A steel post slides inside an upright, and this part guides its lower end.

- Post: 22 mm square tube with a 19 mm bore, open below, with an 8.3 mm hole through its left and right walls 16 mm above the end.
- Upright: square tube, 27 mm bore nominal but 26.5 to 27.5 as delivered, with a weld seam inside the front wall. The post's axis lies 1 mm behind the upright's.
- Top stop: a 12 mm wide tongue in front of the post comes down on this part; allow 200 N of hand pull.
- Side load at full height: about 150 N, fore and aft.
- Must go on by hand without tools and stay on.
- No lubrication; sawdust, 0 to 40 °C.
- Quantity: 8,000 a year.

Sliding dry on raw steel and snapping into a tube both point to a moulding in PA6.

The guiding block is 26.2 mm square and 3.5 thick, so it passes the tightest bore. It is set 0.8 mm forward of the post's axis, because the post stands back in the upright. A groove 7 mm wide and 0.6 deep clears the seam, and the lower edges are chamfered. The step in front of the post meets the tongue.

An 18.8 mm square shank enters the post, split into two prongs 2.5 mm thick. Each has an 8 mm peg, bevelled on top, that reaches 0.8 mm into the wall's hole and stays inside the post's outer face. To go in, a prong bends 0.8 mm at the peg's lower edge, 12.5 mm from the root: a strain of 1.5 x 2.5 x 0.8/12.5² = 1.9 %, which PA6 stands.

At 200 N the pegs bear with 200/(2 x 8 x 0.8) = 16 MPa. Half a degree of draft runs both ways from the middle.

CAD program (FreeCAD, mm):

```python
"""Riser foot."""

import math

import FreeCAD as App
import Part
from FreeCAD import Vector

TUBE, TUBE_WALL, TUBE_R = 30, 1.5, 3
RISER, RISER_WALL, RISER_R = 22, 1.5, 2.5
RISER_V = 1
SHANK_FIT = 0.2
GUIDE_PLAY = 0.4
BORE_PLAY, SEAM_W, SEAM_DEEP = 0.8, 7, 0.6  # the foot passes a raw bore of 26.5, and its weld seam, which lies to the front
RISER_FOOT_T, PRONG_L, PRONG_T, PRONG_ROOT, FOOT_PEG = 3.5, 22, 2.5, -0.5, 16  # the foot slides in the upright's bore
PEG_D = 8
PEG_H = 0.8
DRAFT = 0.5
BORE = TUBE - 2 * TUBE_WALL
RISER_BORE = RISER - 2 * RISER_WALL
GUIDE_SIZE = BORE - BORE_PLAY


def drafted_block(width, depth, bottom, top, radius, shift=0):
    """A block that tapers both ways from the mould's parting, the XZ plane."""

    def section(y):
        inset = abs(y) * math.tan(math.radians(DRAFT))
        x, low, high = width / 2 - inset, bottom + inset, top - inset
        return Part.makePolygon(
            [Vector(-x, y, low), Vector(x, y, low), Vector(x, y, high), Vector(-x, y, high), Vector(-x, y, low)]
        )

    def half(y):
        return Part.makeLoft([section(0), section(y)], True)

    block = half(-depth / 2 + shift).fuse(half(depth / 2 + shift))
    middle = (bottom + top) / 2
    # the upright edges at both ends
    corners = [
        edge
        for edge in block.Edges
        if abs(edge.CenterOfMass.z - middle) < 0.1 and abs(edge.CenterOfMass.y) > 0.1
    ]
    return block.makeFillet(radius, corners)


def snap_pegs(bore):
    """Two pegs that stand out of a tube's bore along x, bevelled on top, where they go in first."""
    tip, bevel = bore / 2 + PEG_H, PEG_H + SHANK_FIT
    outline = Part.makePolygon(
        [
            Vector(tip + bevel, -PEG_D, -PEG_D / 2),
            Vector(tip + bevel, -PEG_D, PEG_D),
            Vector(tip - 2 * bevel, -PEG_D, PEG_D),
            Vector(tip + bevel, -PEG_D, -PEG_D / 2),
        ]
    )
    waste = Part.Face(outline).extrude(Vector(0, 2 * PEG_D, 0))
    peg = Part.makeCylinder(PEG_D / 2, 2 * PEG_H, Vector(bore / 2 - PEG_H, 0, 0), Vector(1, 0, 0)).cut(waste)
    return peg.fuse(peg.mirror(Vector(0, 0, 0), Vector(1, 0, 0)))


def gap_section(y):
    """The outline of the gap at y, round in its lower corners and wider away from the parting."""
    growth = abs(y) * math.tan(math.radians(DRAFT))
    x, low, high = shank / 2 - PRONG_T + growth, PRONG_ROOT - growth, PRONG_ROOT + 2 * PRONG_L
    r = PRONG_T / 2 + growth
    nook = r * (1 - math.sqrt(0.5))
    return Part.Wire(
        [
            Part.LineSegment(Vector(-x + r, y, low), Vector(x - r, y, low)).toShape(),
            Part.Arc(Vector(x - r, y, low), Vector(x - nook, y, low + nook), Vector(x, y, low + r)).toShape(),
            Part.LineSegment(Vector(x, y, low + r), Vector(x, y, high)).toShape(),
            Part.LineSegment(Vector(x, y, high), Vector(-x, y, high)).toShape(),
            Part.LineSegment(Vector(-x, y, high), Vector(-x, y, low + r)).toShape(),
            Part.Arc(Vector(-x, y, low + r), Vector(-x + nook, y, low + nook), Vector(-x + r, y, low)).toShape(),
        ]
    )


shank, shift = RISER_BORE - SHANK_FIT, (BORE_PLAY - GUIDE_PLAY) / 2 - RISER_V

foot = drafted_block(GUIDE_SIZE, GUIDE_SIZE, -RISER_FOOT_T, 0, TUBE_R, shift)
foot = foot.makeChamfer(
    1,
    [
        edge
        for edge in foot.Edges
        if edge.BoundBox.ZMax < -RISER_FOOT_T / 2 and abs(edge.CenterOfMass.y) > 0.1
    ],
)
seam = Part.makeBox(
    SEAM_W,
    2 * SEAM_DEEP,
    RISER_FOOT_T,
    Vector(-SEAM_W / 2, shift - GUIDE_SIZE / 2 - SEAM_DEEP, -RISER_FOOT_T),
)
# the gap between the two prongs
gap = [Part.makeLoft([gap_section(0), gap_section(y)], True) for y in (-BORE, BORE)]

result = (
    foot.cut(seam)
    .fuse(drafted_block(shank, shank, PRONG_ROOT, PRONG_L, RISER_R - RISER_WALL))
    .cut(gap)
    .fuse(snap_pegs(RISER_BORE).translated(Vector(0, 0, FOOT_PEG)))
)
Part.show(result)
```
